An 8 mm shaft has to run through the middle of a robot's wrist reducer. Its two bearings need a carrier that is fixed to the reducer's output at one end only.

Take the output's seat face as datum, positive toward the belt.
- The seat lies in a recess 42 mm across and 4 mm deep, with four M3 threads on a 33 mm circle. A shim of about 0.4 mm goes under the carrier, to set a gear. An arm is bolted flat on the recess's rim, at −4, and partly covers the screws.
- Bearings 8 × 16 × 5: at 4 to 9 and at 32 to 37.
- The gear's 14 mm hub turns in front of the first bearing, up to 3.5. Its teeth push the shaft sideways with up to 390 N, at −8.
- Round the carrier, the reducer's input spins at 5,070 rpm with a 21 mm bore.
- A belt pulls the shaft sideways with up to 160 N, at 48.

600 a year, in grease and out of sight.

Between a 16 mm bearing and a 21 mm spinning bore there is room for a thin tube and nothing else. The tube is 20 mm outside, with 0.5 mm of air round it and 2 mm of wall at the bearings.

Belt and teeth bend it most at the middle of the first bearing, when they push opposite ways: (160 N × 41.5 mm + 390 N × 14.5 mm) / 464 mm³ = 26.5 MPa. C45 bears that easily and is stiff, so the quill is turned from bar in one piece with its flange.

The flange is 41.96 mm across, which centres it in the recess, and 3 mm thick; with the shim it stays 0.6 mm below the rim. Countersunk M3 screws keep their heads inside that.

The bore is 16 mm from the flange to the end of the first bearing, so the gear's hub turns freely in it. It then steps to 14 mm, a shoulder for both bearings. The outer seat is 0.03 mm larger than its ring, for retaining compound, because the belt's pull would let a loose ring creep.

CAD program (FreeCAD, mm):

```python
"""Quill. The output's seat face is at z = 56, and z points toward the belt."""

import math
import FreeCAD as App
import Part
from FreeCAD import Vector

SLIP = 0.04  # what a pilot is smaller than its seat
BOND = 0.03  # play of a bearing ring that is set in retaining compound
CLEARANCE = {3: 3.4, 4: 4.5, 5: 5.5, 6: 6.6, 8: 9, 10: 11, 12: 13.5, 16: 18}


def polar(radius, angle, level):
    return Vector(radius * math.cos(math.radians(angle)), radius * math.sin(math.radians(angle)), level)


def bolt_circle(across, count, level, first=0):
    return [polar(across / 2, first + 360 * k / count, level) for k in range(count)]


def spun(profile):
    """A body of revolution; the profile's corners are (radius, level)."""
    corners = [Vector(r, 0, z) for r, z in profile]
    face = Part.Face(Part.makePolygon(corners + corners[:1]))
    return face.revolve(Vector(0, 0, 0), Vector(0, 0, 1), 360)


WAVE_BORE = 21
WAVE_FACE = 52
SPIN_MODULE = 1
SPIN_PINION = 17
SPIN_WHEEL = 63
MITRE_BACK = 20
PINION_SPOT = (SPIN_MODULE * (SPIN_PINION + SPIN_WHEEL) / 2, 0)
SMALL_BEARING = (8, 16, 5)
MITRE_SEAT = PINION_SPOT[0] + MITRE_BACK
QUILL_FLANGE, QUILL_SEAT, QUILL_END = (42, 3), WAVE_FACE + 4, 93
QUILL_SHIM = (27, 41.8, 0.4)

edge = 0.3
grip = QUILL_FLANGE[1] + QUILL_SHIM[2]
start = QUILL_SEAT - grip
flange_top = QUILL_SEAT - QUILL_SHIM[2]
flange = (QUILL_FLANGE[0] - SLIP) / 2
body = (WAVE_BORE - 1) / 2
lower_bore, lower_floor = SMALL_BEARING[1] / 2, MITRE_SEAT + SMALL_BEARING[2]
bore = 14 / 2
upper_bore, upper_floor = (SMALL_BEARING[1] + BOND) / 2, QUILL_END - SMALL_BEARING[2]

outside = [
    (flange - edge, start),
    (flange, start + edge),
    (flange, flange_top - edge),
    (flange - edge, flange_top),
    (body, flange_top),
    (body, QUILL_END - edge),
    (body - edge, QUILL_END),
]
inside = [
    (lower_bore + edge, start),
    (lower_bore, start + edge),
    (lower_bore, lower_floor),
    (bore + edge, lower_floor),
    (bore, lower_floor + edge),
    (bore, upper_floor - edge),
    (bore + edge, upper_floor),
    (upper_bore, upper_floor),
    (upper_bore, QUILL_END - edge),
    (upper_bore + edge, QUILL_END),
]
piece = spun(outside + inside[::-1])

# countersunk screw holes, from the flange's lower face
across, depth = 6.72, 1.86
for spot in bolt_circle(33, 4, start, first=45):
    piece = piece.cut(Part.makeCylinder(CLEARANCE[3] / 2, grip, spot))
    piece = piece.cut(Part.makeCone(across / 2, across / 2 - depth, depth, spot))

result = piece.removeSplitter()
Part.show(result)
```
